A small brushed motor drives a drone's rotor through one pair of spur gears. This is the gear on the motor's shaft.

Datum: the shaft's free end, distances toward the motor.
- Shaft: 2.00 mm, knurled to 2.02 mm over its last 4.8 mm. The gear must stay on without a screw.
- Mating gear: plastic, 59 teeth, module 0.4, 20° pressure angle, profile shift −0.3, teeth thinned by 0.12 mm. Its 4 mm face lies from 0.4 to 4.4 mm and can drop by 0.5 mm.
- Centres: 14.45 mm, which includes 0.05 mm of allowance.
- The motor's boss begins at 6.4 mm.
- Once on the shaft, the gear must pass through a 6.4 mm hole.
- Torque 5.8 mN·m at 27,000 rpm, 10 mN·m at peak; no lubrication after assembly.
- Backlash about 0.2 mm.
- 200,000 a year.

Centres of 14.40 mm without the allowance give 2 × 14.40/0.4 − 59 = 13 teeth. So few would be undercut at the root; that takes a shift of at least 0.24. I use +0.3, which also matches the mating gear's −0.3 and leaves the centres alone.

The tip is then 6.24 mm across and passes the 6.4 mm hole. The root is 4.44 mm, which leaves 1.2 mm of metal over the bore. At peak the tooth force is 10/2.6 = 3.8 N.

The material is free-cutting brass, C360: it turns and hobs fast and runs well against plastic. Blanks are turned, reamed and parted off from bar, then hobbed.

The bore is 2.00 mm, so the knurl grips by 0.02 mm. A 0.2 mm chamfer at the motor end leads it on. The length of 4.8 mm uses the whole knurl and overlaps the mating face by 0.4 mm at each end. Thinning the teeth by 0.05 mm brings the backlash to about 0.2 mm.

The model, in CadQuery:

```python
"""Pinion. ."""

import math
import cadquery as cq

MODULE = 0.4
PINION_TEETH = 13
SHIFT = 0.3
PINION_BACKLASH = 0.05
PINION_LENGTH = 4.8
PINION_BORE = 2
PINION_CHAMFER = 0.2


def polar(radius, angle):
    return radius * math.cos(math.radians(angle)), radius * math.sin(math.radians(angle))


def involute_wheel(teeth, shift, backlash):
    """The outline of a spur wheel, with a tooth on +x."""
    pitch, angle = MODULE * teeth / 2, math.radians(20)
    base, root, tip = pitch * math.cos(angle), pitch + MODULE * (shift - 1.25), pitch + MODULE * (shift + 1)

    def involute(r):
        a = math.acos(min(base / r, 1))
        return math.tan(a) - a

    def half(r):
        thickness = MODULE * (math.pi / 2 + 2 * shift * math.tan(angle)) - backlash
        return math.degrees(thickness / 2 / pitch + involute(pitch) - involute(r))

    def at(r, side, k):
        return polar(r, 360 * k / teeth + side * half(r))

    start = max(base, root)
    middle = (start + tip) / 2
    outline = cq.Workplane("XY").moveTo(*at(root, -1, 0))
    for k in range(teeth):
        if start > root:
            outline = outline.lineTo(*at(start, -1, k))
        outline = (
            outline.threePointArc(at(middle, -1, k), at(tip, -1, k))
            .threePointArc(at(tip, 0, k), at(tip, 1, k))
            .threePointArc(at(middle, 1, k), at(start, 1, k))
        )
        if start > root:
            outline = outline.lineTo(*at(root, 1, k))
        outline = outline.threePointArc(polar(root, 360 * (k + 0.5) / teeth), at(root, -1, k + 1))
    return outline.close()


pinion = (
    involute_wheel(PINION_TEETH, SHIFT, PINION_BACKLASH)
    .extrude(PINION_LENGTH)
    .faces(">Z")
    .workplane(origin=(0, 0, PINION_LENGTH))
    .hole(PINION_BORE)
    .faces(">Z")
    .edges(cq.selectors.NearestToPointSelector((0, 0, PINION_LENGTH)))
    .chamfer(PINION_CHAMFER)
)

result = pinion
```
